The hand lever of our shear turns a crank beside the right housing, and its swing has to end at two adjustable stops. I want one part that serves for both, each holding an M10 screw whose tip meets the crank's edge.

From the housing's flat steel outer face, the crank occupies 2.5 to 27.5 mm, and the screw should hit the middle of its thickness, 15 mm out. The eye of a moving link passes 33 mm out, so stay inside that. Along the screw, keep 13 mm between the part and the crank's edge at the stop. The screws set the blade's overlap and opening, so they must stay put once locked with a nut.

Worst load: 400 N on the lever at 580 mm radius. The lower stop, at 95 mm radius, takes 400 x 580 / 95 = 2,442 N along the screw. We'll use 600 a year.

A plain block welded to the housing is enough: 27.5 x 24 mm, laser-cut from 20 mm S235 plate. The thread runs through the plate's thickness, so the cut outline forms the face that is welded on.

The screw's axis lies 15 mm from that face, in line with the middle of the crank, so the crank meets the screw's tip squarely. The block ends at 27.5 mm, level with the crank's outer face and 5.5 mm inside the link's eye.

The stop force tips the block about its foot with 2,442 x 15 = 36.6 N m. On a foot of 24 x 20 mm that is 23 N/mm². The 20 mm thickness also gives the M10 screw a thread two diameters long, which guides it well while it is being set.

The hole is tapped after welding, so that heat doesn't spoil the thread. The block is painted with the housing, thread masked.

The part in build123d (millimetres):

```python
"""Stop block. The origin is on the screw's axis, in the face toward the crank. x runs outward from the housing, whose face is at x = -15; z runs away from the crank."""

from build123d import *

POST_IN = 1060
POST_T = 20
POST_OUT, POST_X = POST_IN + POST_T, POST_IN + POST_T / 2
BEARING_W = 25
SHAFT_X = POST_X - BEARING_W / 2
CRANK_T = 25
CRANK_IN = SHAFT_X + BEARING_W
CRANK_X = CRANK_IN + CRANK_T / 2
STOP_W = 24
STOP_T = 20


def span(u0, u1, v0, v1):
    """The corners of a rectangle, anticlockwise."""
    (u0, u1), (v0, v1) = sorted((u0, u1)), sorted((v0, v1))
    return [(u0, v0), (u1, v0), (u1, v1), (u0, v1)]


with BuildPart() as block:
    with BuildSketch():
        Polygon(*span(POST_OUT - CRANK_X, CRANK_T / 2, -STOP_W / 2, STOP_W / 2), align=None)
    extrude(amount=STOP_T)
    Hole(5)  # M10

result = block.part
```
